A robot joint has a frameless motor between its gear and its brake. Something must hold the motor's stator on the joint's axis.

- Datum: the floor of the recess in the gear's flange. The recess is 85.1 mm wide and 1.2 mm deep, and its floor has three M2.5 threads on an 80 mm circle.
- Stator: 75 mm outside, with a 20 mm stack that starts 2.6 mm from the datum. The windings, 70.6 mm across, stand out 4 mm at both ends; the flange has a groove for the front one.
- The brake's three lugs rest 27.6 mm from the datum, and a ring of 85.1 mm bore slips 2 mm over this part to centre them. The same three screws hold everything, at 75, 195 and 315 degrees from the motor's lead, seen from the brake.
- The lead, 2.8 mm thick, leaves sideways at the brake end, then turns back past the brake inside that ring, 38.5 mm from the axis.
- The surrounding bore is 87 mm.
- Torque: 1.3 N m at most. The motor's heat must get out.
- 800 a year.

Between a 75 mm stator and an 87 mm bore there is room for a plain sleeve and little else. I turn it from 6061, which carries the motor's heat to its neighbours. It is 85 mm outside, so the flange's recess and the brake's ring both centre on it, and 27.6 mm long.

The bore is 75.05 mm, which leaves a film for the adhesive. With 1.3 N m on the bonded surface the shear is under 0.01 MPa. At the front a 72 mm shoulder stops the stack at 2.6 mm and clears the winding by 0.7 mm a side. The rear winding ends 1 mm inside the rim.

The three screws run the whole length through 2.9 mm holes in a 5 mm wall. Only about 1 mm remains on each side, so the holes are drilled in a jig. A notch 8 mm wide and 4.5 mm deep in the rim lets the lead out without pinching it under the brake.

CAD program (CadQuery, mm):

```python
"""Motor carrier 25. A sleeve round the stator, notched for the motor's leads. The brief's datum is z = -56.8, and the brake end is z = -84.4."""

import cadquery as cq

# A joint cartridge. Its output face is z = 0, and depths count back from there.
spline_w = 10
cup_depth = 21.8
stator = 75  # motor
stack = 20
winding = 4

LAND = 4
RACE_W = 10
NUT_T = 3.5
RACE_END = LAND + RACE_W
CUP_AT = RACE_END + NUT_T + 0.5
MOTOR_FLANGE_T = 7
WINDING_GROOVE = (10, 2)
LEAD_WAY = (8, 4.5)
CLEARANCE = {2.5: 2.9}

carrier_d = stator + 10
rim_pcd = stator + 5
seat = CUP_AT + cup_depth
floor = seat + spline_w
carrier_at = floor + MOTOR_FLANGE_T
stack_at = carrier_at - WINDING_GROOVE[1] + 0.6 + winding
rim = stack_at + stack + winding + 1

RIM_ANGLES = (75, 195, 315)

bore, shoulder = stator + 0.05, stator - 3
carrier = (
    cq.Workplane("XZ")
    .polyline([
        (shoulder / 2, -carrier_at),
        (carrier_d / 2, -carrier_at),
        (carrier_d / 2, -rim),
        (bore / 2, -rim),
        (bore / 2, -stack_at),
        (shoulder / 2, -stack_at),
    ])
    .close()
    .revolve(360, (0, 0, 0), (0, 1, 0))
    .faces("<Z or >Z")
    .edges()
    .chamfer(0.3)
)

width, depth = LEAD_WAY
lead_way = cq.Workplane("XY", origin=(0, 0, -rim)).box(carrier_d, width, depth, centered=(False, True, False))

under = cq.Plane(origin=(0, 0, -rim), xDir=(1, 0, 0), normal=(0, 0, -1))
holes = (
    cq.Workplane(under)
    .polarArray(rim_pcd / 2, RIM_ANGLES[0], 360, len(RIM_ANGLES))
    .circle(CLEARANCE[2.5] / 2)
    .extrude(carrier_at - rim)
)

result = carrier.cut(lead_way).cut(holes)
```
